Two of these hold down the gland of each valve, 6,000 a year in all, and each pulls with up to 1.8 kN. The lower end turns on an 8 mm pin between two lugs 10 mm apart; the wall of the stuffing box is 14 mm from the pin's centre. The upper end passes an 11 mm hole in the gland flange and takes an M10 nut, 8.4 mm high. The nut's seat lies 38 mm above the pin's centre at first and sinks to 30.5 mm as the packing is used up. For repacking, the nut comes off and the bolt must swing outwards, clear of the gland. Expect wet, mildly corrosive surroundings.

The nut needs thread from 30.5 up to 46.4 mm above the pin, so the bolt is 48 long with M10 thread over its last 20. Below that the shank is 8 mm, the weakest section: 1,800 N / 50 mm² = 36 MPa.

The eye is a 16 mm ball cut to 9 mm wide. That gives it 0.5 mm a side between the lugs, and being round it clears the box wall by 6 mm at every angle of swing. Its 8.2 hole turns freely on the pin.

Turning the whole bolt from 16 mm bar would cut most of it to chips. At 6,000 a year a pair of forging dies is worthwhile, and the ball and round shank draw from one parting. It is forged in 304 against corrosion, then the shank is turned and threaded and the eye drilled.

The part in CadQuery (millimetres):

```python
"""Eye bolt. About the middle of its eye."""

import cadquery as cq

EYE_D, EYE_W, EYE_SHANK_D, EYE_HOLE_D = 16, 9, 8, 8.2
EYE_BOLT_D = 10
EYE_BOLT_L = 48
EYE_THREAD_L = 20


def turned(*outline):
    """The solid of revolution about Z of an outline of (diameter, z)."""
    return (
        cq.Workplane("XZ")
        .polyline([(d / 2, z) for d, z in outline])
        .close()
        .revolve(360, (0, 0, 0), (0, 1, 0))
    )


def eye():
    ball = cq.Workplane("XY").sphere(EYE_D / 2, direct=(1, 0, 0))
    return ball.intersect(cq.Workplane("XY").box(EYE_W, EYE_D + 1, EYE_D + 1))


thread = EYE_BOLT_L - EYE_THREAD_L
shank = turned(
    (0, 0),
    (EYE_SHANK_D, 0),
    (EYE_SHANK_D, thread - 1),
    (EYE_BOLT_D, thread),
    (EYE_BOLT_D, EYE_BOLT_L - 1),
    (EYE_BOLT_D - 2, EYE_BOLT_L),
    (0, EYE_BOLT_L),
)
hole = cq.Workplane("YZ").circle(EYE_HOLE_D / 2).extrude(EYE_W / 2, both=True)

result = eye().union(shank).cut(hole)
```
